On the deck of a pipetting robot, this piece locates one ANSI/SLAS plate or tip box, 127.76 x 85.48 mm. A gripper sets the labware down from above and may be 2 mm off in either direction; once seated it may shift by no more than 0.4 mm to either side. Its underside must rest 7 mm above the mounting face, which has two M4 threads 80 mm apart on the long centre line. Neighbours stand side by side at 92 mm pitch along the short side. A pipetting head presses tips on with up to 1.1 kN, straight down. Spills are wiped up with disinfectant. The yearly need is 3,000.

Labware that comes down 2 mm off must be led into a pocket with little play. I mill the nest from 6061 aluminium and anodise it: a 7 mm base, 91.5 x 136 mm, which leaves 0.5 mm between neighbours.

Eight lugs, two on each side, stand 6.5 mm high round a pocket of 85.9 x 128.2 mm. That is 0.21 and 0.22 mm of play a side for labware of nominal size. The standard lets a plate be 0.25 mm over or under near its corners, and 0.5 mm between them, so the lugs stand near the corners and touch it only there. The smallest plate, 85.23 x 127.51 mm, can shift 0.34 mm to either side across and 0.35 mm along; a pocket 128.4 mm long would let it shift 0.45 mm, 0.05 mm too far. The largest, 85.73 x 128.01 mm at its corners, still has over 0.08 mm a side. Lugs nearer the middle would have to pass 85.98 x 128.26 mm, and a plate 0.5 mm under size there could then shift 0.5 mm to either side, 0.1 mm too far.

The upper 3.5 mm of each lug slopes 30 degrees from upright, which opens the mouth by 2.02 mm; with its play, the largest plate is caught 2.1 mm off. Slopes 3 mm deep would catch it only 1.8 mm off, 0.2 mm short of the need. The thinner lugs are 0.8 mm wide at the top. The lower 3 mm stay upright for the tip box: it is folded from sheet, and its long walls begin 2.5 mm above its underside. In lugs 5 mm high those walls would stand beside the slopes, and the box could shift 0.8 mm. Of a plate 14.35 mm high, 7.85 mm stay clear above the lugs for the gripper.

Separate lugs leave the corners open for wiping. The two M4 screws are countersunk, so the labware rests on the flat base and the 1.1 kN goes straight through it.

The part in build123d (millimetres):

```python
"""Nest."""

from collections import namedtuple
from build123d import *

Z = Vector(0, 0, 1)
SIDES = (-1, 1)
CLEAR = {2: 2.4, 2.5: 2.9, 3: 3.4, 4: 4.5, 5: 5.5, 6: 6.6, 8: 9}
COUNTERBORE = {2: 4.5, 3: 6.5, 4: 8, 5: 10, 6: 11}
Screws = namedtuple("Screws", "head m length grip way points")


def grid(xs, ys, zs):
    xs, ys, zs = (v if isinstance(v, (list, tuple)) else [v] for v in (xs, ys, zs))
    return [(x, y, z) for x in xs for y in ys for z in zs]


def pair(half, middle=0):
    return [middle - half, middle + half]


def facing(at, z_way, x_way=None):
    return Plane(origin=at, z_dir=z_way, x_dir=x_way).location


NEST = (91.5, 136)
LOW_NEST = 7
POCKET, LUG, LUG_SLOPE = (85.9, 128.2), 6.5, (3.5, 30)  # between the lugs; their height; their lead-in: depth, and degrees from upright
NEST_SCREWS = Screws("Countersunk", 4, 12, LOW_NEST, -Z, grid(0, pair(40), LOW_NEST))
CUT = Mode.SUBTRACT
STANDING = (Align.CENTER, Align.CENTER, Align.MIN)


def rect(x0, x1, y0, y1, mode=Mode.ADD, r=0):
    with Locations(((x0 + x1) / 2, (y0 + y1) / 2)):
        RectangleRounded(abs(x1 - x0), abs(y1 - y0), r, mode=mode) if r else Rectangle(abs(x1 - x0), abs(y1 - y0), mode=mode)


def rounds(d, points, way, length, mode=Mode.ADD):
    with Locations(*[facing(p, way) for p in points]):
        Cylinder(d / 2, length, align=STANDING, mode=mode)


def holes(d, points, way, depth):
    rounds(d, points, way, depth, CUT)


def clearance(screws, sunk=0):
    """Clearance holes, countersunk for such heads, or counterbored by sunk."""
    holes(CLEAR[screws.m], screws.points, screws.way, screws.grip)
    if screws.head == "Countersunk":
        with Locations(*[facing(p, screws.way) for p in screws.points]):
            Cone(1.12 * screws.m, screws.m / 2, 0.62 * screws.m, align=STANDING, mode=CUT)
    if sunk:
        holes(COUNTERBORE[screws.m], screws.points, -screws.way, sunk)


def lugs(z, sloped):
    """Eight lugs that take an ANSI/SLAS 1-2004 microplate or tip box near its corners, where its size is held to 0.25; their slopes catch one that comes down 2 off its place."""
    (x, y), (depth, angle) = (size / 2 for size in POCKET), LUG_SLOPE
    with BuildSketch(Plane.XY.offset(z)) as feet:
        for a in SIDES:
            for b in SIDES:
                rect(a * x, a * NEST[0] / 2, b * 54, b * 60, r=1.2)
                rect(a * 32.5, a * 38.5, b * y, b * NEST[1] / 2, r=1.5)
    extrude(feet.sketch, LUG)
    if sloped:
        with BuildSketch(Plane.XY.offset(z + LUG - depth)) as pocket:
            Rectangle(*POCKET)
        extrude(pocket.sketch, depth, taper=-angle, mode=CUT)


sloped = True

with BuildPart() as nest:
    with BuildSketch():
        RectangleRounded(*NEST, 4)
    extrude(amount=LOW_NEST)
    lugs(LOW_NEST, sloped)
    clearance(NEST_SCREWS)

result = nest.part
```
